A servo arm and a flap's horn must be linked, and their holes are 83.3 mm apart in neutral. Both holes are 1.5 mm in diameter, with parallel axes; the arm is 1.5 mm thick and the horn 2 mm, on one middle plane. The arm's hole swings 45 degrees each way at 12 mm radius, the horn's 25 degrees at 20 mm. The link carries up to 6 N in flight, pushing and pulling, and about 35 N if the flap jams at the end of its travel. Neutral must be adjustable by a millimetre or so after assembly, and the link must come off by hand. Four a year.

The link needs two pivots and a length adjustment at almost no weight, so I bend it from one piece of 1.4 mm spring steel wire. That leaves 0.1 mm of play in the holes.

A straight leg at each end drops through its hole and turns there. It reaches 3.5 mm past the arm's middle, enough for a 2 mm push-on silicone keeper under the thicker horn. The run between lies 4.2 mm above the arms' middle plane, so it clears both.

A V-shaped kink at mid-length sets neutral: pliers open it to lengthen the rod or close it to shorten it. All bends have 2.8 mm radius, twice the wire.

In flight, 6 N at the 4.2 mm offset gives 25/0.27 = 93 MPa. Straight wire of this length buckles at about 51 N. A 35 N jam would therefore bow the offset rod and may bend it for good; it is then replaced.

The part in FreeCAD (millimetres):

```python
"""Pushrod. Servo and flap sit on the craft's dome, whose sizes below give the distance between the two holes.

The origin is the middle of the servo arm's hole; x points to the horn's hole, and the legs drop toward -z.
"""

import FreeCAD as App
import Part
from FreeCAD import Vector
from math import cos, degrees, radians, sin, tan

CROWN_Z = 330
CROWN_OPEN = 56  # from the dome's axis to the edge of the opening in its crown
CROWN_FLAT = 262
DOME_R, DOME_SLOPE = 280, 63
WAIST = 26  # straight run down to the flap hinges
CURL_R, CURL_SLOPE = 90, 118
HEM = 28
DOME_RUN = CROWN_FLAT - CROWN_OPEN  # the runs are measured along the outside, from the crown's opening
WAIST_RUN = DOME_RUN + DOME_R * radians(DOME_SLOPE)
HINGE_RUN = WAIST_RUN + WAIST
HEM_RUN = HINGE_RUN + CURL_R * radians(CURL_SLOPE - DOME_SLOPE)
RIM_RUN = HEM_RUN + HEM
FLAP_SLOPE = 70
HINGE_GAP = 1.4
HORN_HOLE = (5, -19.4)
HORN_T = 2
FLAP_SERVO_SLOPE, FLAP_SERVO_DEPTH, FLAP_SERVO_LEAN, FLAP_ARM = 51, 15, 2, 12
PUSHROD_D = 1.4
RETAINER_H = 2
ARM_T = 1.5
ARM_TOP = 15
ARM_MID = ARM_TOP - ARM_T / 2


def skin(run, depth=0):
    """Distance from the axis, height and slope of a facet, so far along it and so deep under its outside."""
    a, z, slope = CROWN_OPEN, CROWN_Z, 0
    for start, end, radius in ((0, DOME_RUN, 0), (DOME_RUN, WAIST_RUN, DOME_R), (WAIST_RUN, HINGE_RUN, 0), (HINGE_RUN, HEM_RUN, CURL_R), (HEM_RUN, RIM_RUN, 0)):
        step = max(0, min(run, end) - start)
        if radius:
            after = slope + step / radius
            a, z, slope = a + radius * (sin(after) - sin(slope)), z + radius * (cos(after) - cos(slope)), after
        else:
            a, z = a + step * cos(slope), z - step * sin(slope)
    return a - depth * sin(slope), z - depth * cos(slope), degrees(slope)


def run_at(slope):
    return DOME_RUN + DOME_R * radians(slope)


def on_skin(run, depth=0):
    """A frame on a facet: x downstream, y across, z out of the skin."""
    a, z, slope = skin(run, depth)
    return App.Placement(Vector(a, 0, z), App.Rotation(Vector(0, 1, 0), slope))


def spot(frame, *point):
    return frame.multVec(Vector(*point))


HINGE = on_skin(HINGE_RUN) * App.Placement(Vector(HINGE_GAP / 2, 0, 0), App.Rotation(Vector(0, 1, 0), FLAP_SLOPE - DOME_SLOPE))
FLAP_SERVO = {hand: on_skin(run_at(FLAP_SERVO_SLOPE), FLAP_SERVO_DEPTH)
              * App.Placement(Vector(0, 0, 0), App.Rotation(Vector(0, 1, 0), FLAP_SERVO_LEAN))
              * App.Placement(Vector(0, hand * ARM_MID, 0), App.Rotation(Vector(-1, 0, 0), Vector(0, 0, -hand), Vector(0, -hand, 0), "ZXY"))
              for hand in (1, -1)}
ARM_PIN, HORN_PIN = spot(FLAP_SERVO[1], 0, FLAP_ARM, ARM_MID), spot(HINGE, HORN_HOLE[0], 0, HORN_HOLE[1])
PUSHROD_L = (HORN_PIN - ARM_PIN).Length


def link_sizes(d):
    """Radius of the bends, height of the run over the lever's middle, length of the legs under it, and depth of the kink."""
    return 2 * d, 3 * d, HORN_T / 2 + RETAINER_H + 0.5, 4 * d


def fillet_polyline(points, radius):
    """A wire through the points, with its corners rounded."""
    edges = []
    start = points[0]
    for before, corner, after in zip(points, points[1:], points[2:]):
        back = (before - corner).normalize()
        ahead = (after - corner).normalize()
        half = back.getAngle(ahead) / 2
        setback = radius / tan(half)
        middle = corner + (back + ahead).normalize() * (radius / sin(half) - radius)
        arc_start, arc_end = corner + back * setback, corner + ahead * setback
        edges.append(Part.LineSegment(start, arc_start).toShape())
        edges.append(Part.Arc(arc_start, middle, arc_end).toShape())
        start = arc_end
    edges.append(Part.LineSegment(start, points[-1]).toShape())
    return Part.Wire(edges)


d = PUSHROD_D
length = PUSHROD_L

radius, rise, leg, kink = link_sizes(d)
path = fillet_polyline([Vector(0, 0, -leg), Vector(0, 0, rise), Vector(length / 2 - kink, 0, rise), Vector(length / 2, 0, rise - kink),
                        Vector(length / 2 + kink, 0, rise), Vector(length, 0, rise), Vector(length, 0, -leg)], radius)
profile = Part.Wire(Part.makeCircle(d / 2, Vector(0, 0, -leg)))
link = path.makePipeShell([profile], True, False)

result = link
Part.show(result)
```
